The mower's front hood is only 1.5 mm sheet, and it has to be bolted to the body's side plates. I need the piece that stiffens each side edge and takes those bolts. 1,200 a year.

Datum: the axis about which the hood is rolled, y forward and z up. The hood's outer face has a radius of 400 from straight up to 45 degrees forward, goes on at 45 degrees to (296, 269.7), then drops vertically to z = 150. Its edge stands 1 mm short of the side plate.

M6 bolts come through the side plate at (20, 383.5), (137.6, 358.5), (241.7, 298.4), (280, 255) and (280, 178). Nobody can reach behind them with a spanner. The side plate has a window whose edge lies at radius 365 and at y = 250; nothing should show in it. A body rail lies below z = 157. Outdoors, vibrating.

A thin curved sheet is stiffened best by a plate standing square to it along its edge. The rib is therefore flat, cut by laser from 3 mm S235 to the hood's inner profile and welded to it. No rolling is needed, and the accurate outline helps hold the hood to shape during welding.

It stands 1 mm proud of the hood's edge, so the bolts clamp rib against side plate and the thin sheet never rubs.

The band is 28.5 mm wide. Along the curve its inner edge lies at radius 370, 5 mm behind the window's edge and so out of sight. The bolts run almost along the band's middle, with about 10 mm of metal on either side of each hole.

The holes are 8.7 mm, for self-clinching M6 nuts, since no spanner fits behind. The rib starts just behind the roll axis and ends at z = 161, 4 mm above the rail, so the hood seats without touching it.

The model, in CadQuery:

```python
"""Hood rib. The axis about which the hood is rolled lies at y = 105, z = 155 here."""

import math
import cadquery as cq

SKIN = 1.5
PLATE = 3
CLINCH_HOLE = 8.7
TOP_Z = 555
NOSE_Y = 401
SILL_Z = 312
HOOD_Y = 83
HOOD_R = 400
HOOD_ANGLE = 45
HOOD_AXIS = (105, TOP_Z - HOOD_R)
HOOD_BOLT_IN, HOOD_BOLT_ANGLES, HOOD_BOLT_Z, HOOD_RIB = 16, (3, 21, 39), (410, 333), 30


def polar(r, angle, about=(0, 0)):
    return about[0] + r * math.cos(math.radians(angle)), about[1] + r * math.sin(math.radians(angle))


HOOD_BOLTS = [polar(HOOD_R - HOOD_BOLT_IN, 90 - a, HOOD_AXIS) for a in HOOD_BOLT_ANGLES] + [(NOSE_Y - HOOD_BOLT_IN, z) for z in HOOD_BOLT_Z]


def hood_outline(inset, back_y, low_z, t):
    """All that lies more than inset under the hood's outer face, from back_y forward and above low_z,
    as a flat plate, half its thickness to either side of the plane."""
    r, end = HOOD_R - inset, polar(HOOD_R - inset, 90 - HOOD_ANGLE, HOOD_AXIS)
    nose = (NOSE_Y - inset, end[1] - (NOSE_Y - inset - end[0]) * math.tan(math.radians(HOOD_ANGLE)))
    return (
        cq.Workplane("YZ")
        .moveTo(*end)
        .lineTo(*nose)
        .lineTo(nose[0], low_z)
        .lineTo(back_y, low_z)
        .lineTo(back_y, TOP_Z - inset)
        .lineTo(HOOD_AXIS[0], TOP_Z - inset)
        .threePointArc(polar(r, 90 - HOOD_ANGLE / 2, HOOD_AXIS), end)
        .close()
        .extrude(t / 2, both=True)
        .edges(cq.selectors.NearestToPointSelector((0, *nose)))
        .fillet(max(3 * SKIN - inset, 3))
    )


holes = cq.Workplane("YZ").pushPoints(HOOD_BOLTS).circle(CLINCH_HOLE / 2).extrude(PLATE, both=True)

result = (
    hood_outline(SKIN, HOOD_AXIS[0] - 5, SILL_Z + 4, PLATE)
    .cut(hood_outline(HOOD_RIB, HOOD_Y, SILL_Z, 2 * PLATE))
    .cut(holes)
)
```
